A battery tray needs a firm seat for its power connector on the outside of its end wall.

- End wall: 4 mm steel. The cells stand 1.5 mm behind it, so nothing may come through.
- Connector housing: 80 × 55 mm, 25 mm thick, laid flat with its long side level.
- Two M6 × 35 screws pass through the housing on its long centreline, 20 mm to one side of its middle and 8.6 mm to the other.
- Load: hand force when plugging and unplugging, and the tug of two 25 mm² cables.
- Painted tray, indoor use; 100 a year.

The cells leave no room for nuts or screw ends behind the wall, so the threads must lie in front of it. Through the 25 mm housing, a 35 mm screw has 10 mm left. A 12 mm plate takes all of that and leaves 2 mm before the wall.

I laser-cut the pad from S235 and tap two M6 holes through it on its centreline, at −20 and +8.6 mm. It is welded to the tray's wall, which spreads the cable's tug over far more than two screw points in 4 mm sheet.

The pad is 70 × 60 mm. It stands 2.5 mm above and below the housing, and the housing overhangs it by 5 mm at each end. The corners are rounded to 4 mm.

CAD program (build123d, mm):

```python
"""Socket pad."""

from build123d import *

PLUG, PLUG_CENTRES, PLUG_TAIL = (80, 55, 25), 28.6, 20  # SB175 housing
PLUG_SCREWS = [(PLUG_TAIL - PLUG[0] / 2 + u, 0) for u in (0, PLUG_CENTRES)]  # one behind the other, through the web between the poles
SOCKET_PAD = (70, 60, 12)
size = SOCKET_PAD[:2]
t = SOCKET_PAD[2]
holes = PLUG_SCREWS
d = 6
corner = 4

with BuildPart() as p:
    with BuildSketch() as s:
        Rectangle(*size)
        if corner:
            fillet(s.vertices(), corner)
        if holes:
            with Locations(*holes):
                Circle(d / 2, mode=Mode.SUBTRACT)
    extrude(amount=t / 2, both=True)

result = p.part
```
